Three drive motors point at one centre under the robot's base plate, and their open rear ends collect carpet fibre. Please design one cover for all three.

Datum: that centre, on the plate's underside, 75 mm above the carpet. The motors are 40 mm across, with axes 25 mm below the plate, at 60°, 180° and 300°. Their rear ends are 26 mm from the centre; encoders 32 mm across reach in to 15 mm. Gearheads start at 97 mm radius. Leads rise through 20 mm holes at (-25, ±43). The plate is 5 mm thick and has M4 threads at 70 mm radius, at 30°, 150° and 270°.

Stay 15 mm clear of the carpet. The cover must come off downward with the motors in place. It carries only its own weight and light knocks. Six a year.

A deep tray with three side openings, six times a year, is a print. PETG stands the knocks.

The plan is a hexagon, 140 mm across flats. Each motor enters square through a flat, and three corners take the 16 mm screw bosses. Both lead holes lie inside.

The tray is 51 mm high, which leaves 24 mm to the carpet. Floor and walls are 2.5 mm. The motors' lowest line is 45 mm below the plate, so 3.5 mm of air remains above the floor.

Each opening is a 41 mm slot with a round bottom on the motor's axis, open at the top. That leaves 0.5 mm beside and below the motor, and the cover drops straight off; above the motor the slot stays open up to the plate. It prints on its floor, and the open slots need no bridging. Long M4 screws run up through the full-height bosses into the plate.

The part in build123d (millimetres):

```python
"""Encoder cover, as it hangs, z up. Its origin lies on the underside of its floor, 51 mm straight below the brief's datum; the plate's underside is z = 51."""

import math
from build123d import *

CLEAR = {2: 2.4, 3: 3.4, 4: 4.5, 5: 5.5, 6: 6.6, 8: 9}
PLATE_Z = 75
CENTRE_X, WHEEL_ANGLES = 12, {"left": 60, "right": -60, "rear": 180}
WHEEL_R = 50
MOTOR_D = 40
PAN_AF, PAN_Z, PAN_WALL, PAN_BOSS, PAN_CIRCLE = 140, 24, 2.5, 16, 70  # encoder cover
UP = (Align.CENTER, Align.CENTER, Align.MIN)
DOWN = (Align.CENTER, Align.CENTER, Align.MAX)


def sin(angle):
    return math.sin(math.radians(angle))


def cos(angle):
    return math.cos(math.radians(angle))


def radial(angle, out, across=0):
    """A point in plan, measured along and across a wheel's axis."""
    return CENTRE_X + out * cos(angle) - across * sin(angle), out * sin(angle) + across * cos(angle)


def drilled(diameter, depth, places):
    with Locations(*places):
        Cylinder(diameter / 2, depth, align=DOWN, mode=Mode.SUBTRACT)


PAN_SPOTS = [radial(a, PAN_CIRCLE) for a in (30, 150, 270)]

height = PLATE_Z - PAN_Z
spots = [(x - CENTRE_X, y) for x, y in PAN_SPOTS]
with BuildPart() as cover:
    with BuildSketch() as plan:
        RegularPolygon(PAN_AF / 2, 6, major_radius=False, rotation=30)
        fillet(plan.vertices(), 10)
    extrude(amount=height)
    with BuildSketch(Plane.XY.offset(PAN_WALL)) as room:
        RegularPolygon(PAN_AF / 2 - PAN_WALL, 6, major_radius=False, rotation=30)
        fillet(room.vertices(), 10 - PAN_WALL)
    extrude(amount=height, mode=Mode.SUBTRACT)
    with Locations(*spots):
        Cylinder(PAN_BOSS / 2, height, align=UP)
    for angle in WHEEL_ANGLES.values():
        with BuildSketch(Plane(origin=(0, 0, height), x_dir=(0, 0, 1), z_dir=(cos(angle), sin(angle), 0))):
            SlotCenterToCenter(2 * (PLATE_Z - WHEEL_R), MOTOR_D + 1)
        extrude(amount=PAN_AF, mode=Mode.SUBTRACT)
    drilled(CLEAR[4], height, [(*p, height) for p in spots])

result = cover.part
```
